- Side panel of a drone's equipment cage. It holds the main isolator, a plug that the crew pulls by hand from the -y side.
- x and y run from the craft's centre, z from the underside of the cage's floor.
- Floor sheet: 4.5 mm holes at x = 52 and 80, y = -67; its edge is at y = -76.
- Plate above: underside at z = 191.7, 4.5 mm hole at x = 43, y = -67.
- Leg socket under that plate: its base takes up x = 52 to 98, and reaches in to y = -75 and down to z = 173.
- Post: 8 mm round at x = 102, y = -71, with an M3 thread facing -y at z = 143.
- Isolator socket: body 38 mm high and 18 wide, centred at x = 170, z = 106, with M3 threads 24 mm above and below its centre.
- Hand force on the plug: allow 100 N either way.
- Spray and detergent. 200 a year.

The isolator sits 68 mm beyond the nearest post, so the panel has to be stiff against a push. I use 3.42 mm 5052, laser-cut and bent with 4.5 mm inside radii, which this alloy takes well.

The lower foot lies under the floor sheet on two bolts; a narrow upper foot meets the plate above on one. A hole at the post's thread takes a screw through a 6 mm spacer, so the post backs the panel when the plug is pushed in.

At the post only the strips above and below the large window resist bending. The upper one, 18 mm wide beside its screw hole, takes about 72 N: 72 × 68 / (18 × 3.42² / 6) = 140 MPa, under the sheet's yield of roughly 190.

The socket's cutout has 0.3 mm of room all round and 3.4 mm screw holes. An upright slot lies between window and socket.

The part in CadQuery (millimetres):

```python
"""Cage panel. Here z runs from the ground; the underside of the cage's floor is at z = 571."""

import cadquery as cq

ARM_Z = 797  # arm axis above the ground
SHEET = 2.28
BRACKET_T, BEND_R = 3.42, 4.5
CLEAR = {2.5: 2.9, 3: 3.4, 4: 4.5, 6: 6.6}
BOX_H = 64
FLOOR_Z = ARM_Z - BOX_H / 2
BELLY_Z = FLOOR_Z - SHEET
PLATE_SIDE = 214
CAGE_Z = 571
PILLAR_D = 8
PILLARS = [(x, y) for x in (-106, 102) for y in (-71, 71)]
STAY_Z, STAY_L = 714, 6  # a post backs the panel against the isolator's push
STAY_X, STAY_Y = PILLARS[2][0], PILLARS[2][1] - PILLAR_D / 2
PANEL_Y, PANEL_FOOT = STAY_Y - STAY_L - BRACKET_T, 26
PANEL = [(36, CAGE_Z - BRACKET_T), (94, CAGE_Z - BRACKET_T), (94, 577, 1), (178, 577, 2), (178, 582, 2), (171, 585, 2), (171, 605, 2), (178, 612, 4),
         (184, 702, 3), (112, 725, 10), (50, 725, 3), (50, BELLY_Z), (36, BELLY_Z)]
PANEL_WINDOW, PANEL_SLOT = (49, 124, 587, 703), (147, 637, 52, 14)
PANEL_SCREWS, PANEL_SCREW_Y, PANEL_TOP_X = (52, 80), -67, 43
ARMING_AT = (170, 677)
PLUG_L = 38
PLUG_W = 18
PLUG_BOLT = 24


def outline(points):
    """A plate in XZ through corners (x, z), or (x, z, radius) where the corner is rounded."""
    plate = cq.Workplane("XZ").polyline([p[:2] for p in points]).close().extrude(PLATE_SIDE)
    for x, z, r in (p for p in points if len(p) == 3):
        plate = plate.edges(cq.selectors.NearestToPointSelector((x, -PLATE_SIDE / 2, z))).fillet(r)
    return plate


def window(x0, x1, z0, z1, r):
    return outline([(x, z, r) for x, z in ((x0, z0), (x1, z0), (x1, z1), (x0, z1))])


def socket_cutout(x, z):
    w, h = PLUG_W + 0.6, PLUG_L + 0.6
    bolts = (
        cq.Workplane("XZ")
        .pushPoints([(x, z - PLUG_BOLT), (x, z + PLUG_BOLT)])
        .circle(CLEAR[3] / 2)
        .extrude(PLATE_SIDE)
    )
    return window(x - w / 2, x + w / 2, z - h / 2, z + h / 2, 2).union(bolts)


PANEL_BOLTS = [(x, PANEL_SCREW_Y) for x in PANEL_SCREWS]


def panel_face():
    slot = cq.Workplane("XZ").pushPoints([PANEL_SLOT[:2]]).slot2D(*PANEL_SLOT[2:], 90).extrude(PLATE_SIDE)
    stay = cq.Workplane("XZ").pushPoints([(STAY_X, STAY_Z)]).circle(CLEAR[3] / 2 + 0.2).extrude(PLATE_SIDE)
    return (
        outline(PANEL)
        .cut(window(*PANEL_WINDOW, 4))
        .cut(slot)
        .cut(stay)
        .cut(socket_cutout(*ARMING_AT))
    )


y, t = PANEL_Y, BRACKET_T
low, outer = CAGE_Z - t, BEND_R + t
inside = (
    cq.Workplane("XY")
    .box(PLATE_SIDE, PANEL_FOOT - t, BELLY_Z - t - CAGE_Z, centered=False)
    .edges("|X and <Y")
    .fillet(BEND_R)
    .translate((0, y + t, CAGE_Z))
)
channel = (
    cq.Workplane("XY")
    .box(PLATE_SIDE, PANEL_FOOT, BELLY_Z - low, centered=False)
    .edges("|X and <Y")
    .fillet(outer)
    .translate((0, y, low))
    .cut(inside)
)
foot_holes = cq.Workplane("XY", origin=(0, 0, low)).pushPoints(PANEL_BOLTS).circle(CLEAR[4] / 2).extrude(t)
top_hole = cq.Workplane("XY", origin=(PANEL_TOP_X, PANEL_SCREW_Y, BELLY_Z)).circle(CLEAR[4] / 2).extrude(-t)

result = channel.intersect(panel_face()).cut(foot_holes).cut(top_hole)
```
